Under the deck of a bait boat, one servo pulls the pin that frees the hopper. I need the frame that holds servo and pin barrel together and also backs the deck under a hatch screw.

Datum: the centre of the barrel's forward end; x forward, y to port, z up. The 8 mm barrel lies along x, behind the datum, with an M3 thread in that end. The servo's output is upright at x -31.4, y -19, with its lugs resting at z -21.5. Its body, 40.5 x 20, extends to starboard, and its screws are on 48 x 10. The horn pushes the pin forward with up to 26 N before the barrel stops it. Overhead, the deck rim's underside is at z 28. An M4 hatch screw comes down at x -12 and lifts 30 N; the rim has 3.4 mm holes at y ±11.5 beside it. Damp air, 1,000 a year.

Servo and barrel push against each other, so they should share one piece and leave the formed deck out of the fit. A single strip of 2 mm 5052 aluminium, laser-cut and bent twice into a channel open aft, does that. It bends without cracking and stands damp air.

The top flange lies under the deck rim. It has a hole for a self-clinching M4 nut and two pilots for tapping screws, so it spreads the hatch screw's 30 N. The web stands against the barrel's end, with a 3.2 mm hole for its screw. The lower flange has the servo's window, 0.7 mm larger than the body, and four pilots.

At most the web bends under 26 x 21.5 = 560 N mm. It is about 58 mm wide at the barrel, so the stress is near 15 MPa, and the pin's stroke is not lost in flexing. The web narrows from 79 mm at the servo to 34 at the rim, as only the servo needs the width.

The part in build123d (millimetres):

```python
"""Latch frame. Hangs under the aft thumb screw as its keeper, and carries the latch barrel and its servo.

The origin is the boat's, at its stern and the seam of hull and deck; the brief's datum lies at (195, 0, 30.5), and the axes point the same ways."""

from build123d import *

DECK_WALL = 2.2
HATCH_WALL = 2.3
HATCH_TOP = 66
HANDLE_X = 276
GASKET = (5, 3, 4)
KNOB_X = 93
KEEPER_SIZE, KEEPER_SCREW_Y = (14, 34), 11.5
KEEPER_Z = HATCH_TOP - HATCH_WALL - GASKET[1] - DECK_WALL
LATCH_Z = 30.5
BARREL_X = (145, 195)
LATCH_SERVO = (163.6, -19, 9)
FRAME_AFT, FRAME_Y = 149, (-62, 17)
SERVO_BODY = (40.5, 20)
SERVO_HOLES = (48, 10)
SERVO_OFFSET = 10.25
SHEET_T, SHEET_R = 2, 2
PILOT, CLEAR = 2.3, 3.2  # holes for 2.9 mm tapping screws and for M3
DOWN = (0, 0, -1)
KNOBS = [HANDLE_X - KNOB_X, HANDLE_X + KNOB_X]


def bent(points, thickness, radius, plane):
    """The section of a bent sheet, from the corners of its middle line."""
    with BuildSketch(plane) as profile:
        with BuildLine():
            FilletPolyline(*points, radius=radius + thickness / 2)
        trace(line_width=thickness)
    return profile.sketch


CLINCH_HOLE = 5.4  # for an M4 self-clinching nut
SERVO_SCREWS = [(SERVO_OFFSET + a * SERVO_HOLES[0] / 2, b * SERVO_HOLES[1] / 2) for a in (-1, 1) for b in (-1, 1)]
SERVO_WINDOW = (SERVO_BODY[0] + 0.7, SERVO_BODY[1] + 0.7)
LATCH_SERVO_AT = Pos(LATCH_SERVO) * Rot(0, 0, -90)


def keeper_holes():
    with BuildSketch() as holes:
        Circle(CLINCH_HOLE / 2)
        with Locations((0, -KEEPER_SCREW_Y), (0, KEEPER_SCREW_Y)):
            Circle(PILOT / 2)
    return holes.sketch


def servo_holes():
    """The window and the four pilot holes for a standard servo, about its output."""
    with BuildSketch() as holes:
        with Locations((SERVO_OFFSET, 0)):
            Rectangle(*SERVO_WINDOW)
        with Locations(*SERVO_SCREWS):
            Circle(PILOT / 2)
    return holes.sketch


FRAME_LINE = [(KNOBS[0] - KEEPER_SIZE[0] / 2, KEEPER_Z - SHEET_T / 2), (BARREL_X[1] + SHEET_T / 2, KEEPER_Z - SHEET_T / 2),
              (BARREL_X[1] + SHEET_T / 2, LATCH_SERVO[2] - SHEET_T / 2), (FRAME_AFT, LATCH_SERVO[2] - SHEET_T / 2)]
FRAME_WEB = (LATCH_SERVO[2] + 8, KEEPER_Z - 12)  # the web narrows between these heights

profile = bent(FRAME_LINE, SHEET_T, SHEET_R, Plane.XZ)
half = KEEPER_SIZE[1] / 2
with BuildSketch(Plane.YZ) as outline:
    Polygon((FRAME_Y[1], 0), (FRAME_Y[1], HATCH_TOP), (-half, HATCH_TOP), (-half, FRAME_WEB[1]), (FRAME_Y[0], FRAME_WEB[0]), (FRAME_Y[0], 0), align=None)
    with Locations((0, LATCH_Z)):
        Circle(CLEAR / 2, mode=Mode.SUBTRACT)
with BuildPart() as frame:
    extrude(profile, amount=80, both=True)
    extrude(outline.sketch, amount=HANDLE_X, dir=(1, 0, 0), mode=Mode.INTERSECT)
    for holes in (Pos(KNOBS[0], 0, KEEPER_Z) * keeper_holes(), LATCH_SERVO_AT * servo_holes()):
        extrude(holes, amount=SHEET_T, dir=DOWN, mode=Mode.SUBTRACT)

result = frame.part
```
